Coolant and oil mist must be kept out of the joint between a motor's housing and the hollow block that carries its power socket, where the metal reaches about 100 °C. The block is 48 mm square with 3 mm corner radii and walls 2.6 mm thick; round its screws, on a 34 mm square about its centre, four feet 6.4 mm across hold it 0.8 mm above a flat housing. Inside the joint, a grommet lip, an earth lug and its bare seat reach as far as 18 mm from the centre and must stay uncovered. One goes into each of 10,000 motors a year.

The metal feet fix the gap at 0.8 mm, so a 1 mm sheet is squeezed by 20 % whatever the screw torque. It is NBR, which stands up to oil and coolant, and is cut flat on a steel-rule die.

The outline follows the block, 48 mm square with 3 mm corners. A 37 mm hole leaves 0.5 mm round the lug's seat, the part that reaches farthest. The rubber is then at least 5.5 mm wide at the middle of each side, so the block's 2.6 mm walls always land on it.

Four 6.6 mm holes let the feet through with 0.1 mm all round. They also hold the gasket in place while the block is set down. Between each of them and the middle hole 2.2 mm of rubber remains.

About 100 °C is the top of NBR's long-term range, so a new gasket goes in whenever the joint is opened.

The part in FreeCAD (millimetres):

```python
"""Block gasket."""

import math
import FreeCAD as App
import Part
from FreeCAD import Vector

GASKET_T = 1
BLOCK_W = 48
BLOCK_CORNER = 3
SOCKET_SCREWS = 34
GASKET_FOOT_HOLE, BLOCK_GASKET_HOLE = 6.6, 37


def turn(point, degrees):
    c, s = math.cos(math.radians(degrees)), math.sin(math.radians(degrees))
    return (point[0] * c - point[1] * s, point[0] * s + point[1] * c)


def pinwheel(point):
    return [turn(point, 90 * k) for k in range(4)]


SOCKET_HOLES = pinwheel((SOCKET_SCREWS / 2, SOCKET_SCREWS / 2))

sheet = Part.makeBox(BLOCK_W, BLOCK_W, GASKET_T, Vector(-BLOCK_W / 2, -BLOCK_W / 2, 0))
corners = [e for e in sheet.Edges if e.BoundBox.ZLength > GASKET_T / 2]
sheet = sheet.makeFillet(BLOCK_CORNER, corners)

holes = [Part.makeCylinder(BLOCK_GASKET_HOLE / 2, GASKET_T + 2, Vector(0, 0, -1))]
for x, y in SOCKET_HOLES:
    holes.append(Part.makeCylinder(GASKET_FOOT_HOLE / 2, GASKET_T + 2, Vector(x, y, -1)))

result = sheet.cut(holes)
Part.show(result)
```
